This part carries a robot's driven wheel, so that the gearbox brings torque only. Distances run outward from the gearbox's face, z = 0.

- Arm: 10 mm plate from z = 0 to 10, bore 88 mm, six M8 threads on a 106 mm circle.
- Gearbox: pilot 60 mm, 3 mm high; four M6 threads on a 70 mm circle.
- A 32 mm drive sleeve turns inside, from z = 5 outward. A 32 x 42 x 7 mm lip seal, ending at z = 14, keeps grease in.
- Wheel bearings: two of 45 x 75 x 16 mm, at z = 27 to 43 and 51 to 67. Their inner rings stand still, with a spacer 53 mm across and 8 mm long between them, and must be held axially.
- Load: 1.5 kN down at z = 45, with 0.9 kN sideways at a radius of 100 mm.
- Room: the turning wheel fills all beyond z = 27 outside the bearings, and a cover starts at z = 83.
- 240 a year, indoors.

Everything here is round and shares one axis, so I turn it from C45 in two set-ups and then drill it.

An 88 mm spigot centres it in the arm, and a 60 mm recess centres the gearbox. The 124 mm flange is 7 mm thick and ends at z = 17. M8 heads on it reach z = 25, 2 mm short of the wheel. Six of them hold the spindle to the arm, and four M6 pass through to the gearbox.

A 53 mm shoulder meets only the first bearing's inner ring. The journal is turned to g6, so the bearings slide on, and an M45 x 1.5 thread from z = 67 to 82 takes a ring nut, which clamps both inner rings and their spacer against the shoulder. The nut must have a nylon insert to lock it, because the thread has no groove for a lock washer. The bore is 34 mm, 1 mm clear of the sleeve all round, and opens to 42 mm for the seal.

At the journal's root the load gives 1.5 kN × 18 mm + 0.9 kN × 100 mm = 117 N m. Over 6030 mm³ that is 19 MPa, and it doesn't reverse with each turn.

CAD program (OpenSCAD, mm):

```openscad
// Spindle. z = 0 is the gearbox's face.

$fn = 192;
eps = 0.01;

CLEAR_6 = 6.6;  // ISO 273 medium
CLEAR_8 = 9;
LEAD_IN = 0.5;
ARM_X = 245;
ARM_T = 10;
SPIGOT_D = 88;
SPINDLE_FLANGE_D = 124;
SPINDLE_FLANGE_T = 7;
SPINDLE_PCD = 106;
SPINDLE_BORE = 34;
BEARING_D = 45;
BEARING_W = 16;
BEARING_GAP = 8;
BEARING_X = 272;
LOCK_NUT_X = BEARING_X + 2 * BEARING_W + BEARING_GAP;
SEAL_OD = 42;  // DIN 3760 32 x 42 x 7
SEAL_W = 7;
SEAL_X = 252;
JOURNAL_PLAY = 0.015;
SPINDLE_THREAD = 15;
DRIVE_GEAR_PILOT = 60;
DRIVE_GEAR_PCD = 70;

flange = ARM_T + SPINDLE_FLANGE_T;
seat = BEARING_X - ARM_X;
nut = LOCK_NUT_X - ARM_X;
spigot = SPIGOT_D - 0.04;
seal = SEAL_X + SEAL_W - ARM_X;
end = nut + SPINDLE_THREAD;

function toward(a, b, distance) = a + (b - a) / norm(b - a) * distance;

// Holes on a pitch circle, down from z
module drill(z, pcd, count, d, depth, start = 0) {
    for (k = [0 : count - 1])
        rotate([0, 0, start + 360 * k / count])
            translate([pcd / 2, 0, z - depth - eps])
                cylinder(d = d, h = depth + 2 * eps);
}

// Revolves [diameter, z] or [diameter, z, chamfer] about z.
module spin(profile) {
    n = len(profile);
    spots = [for (p = profile) [p[0] / 2, p[1]]];
    points = [
        for (k = [0 : n - 1])
            each len(profile[k]) > 2
                ? [for (j = [k + n - 1, k + 1]) toward(spots[k], spots[j % n], profile[k][2])]
                : [spots[k]]
    ];
    rotate_extrude() polygon(points);
}

difference() {
    spin([
        [DRIVE_GEAR_PILOT, 0, LEAD_IN],
        [spigot, 0, 1],
        [spigot, ARM_T],
        [SPINDLE_FLANGE_D, ARM_T],
        [SPINDLE_FLANGE_D, flange, LEAD_IN],
        [53, flange],
        [53, seat],
        [BEARING_D - JOURNAL_PLAY, seat],
        [BEARING_D - JOURNAL_PLAY, end, 1],  // the end is threaded M45 x 1.5
        [SPINDLE_BORE, end, LEAD_IN],
        [SPINDLE_BORE, seal],
        [SEAL_OD, seal],
        [SEAL_OD, 4, LEAD_IN],
        [DRIVE_GEAR_PILOT, 4]
    ]);
    drill(flange, SPINDLE_PCD, 6, CLEAR_8, SPINDLE_FLANGE_T);
    drill(flange, DRIVE_GEAR_PCD, 4, CLEAR_6, flange, start = 45);
}
```
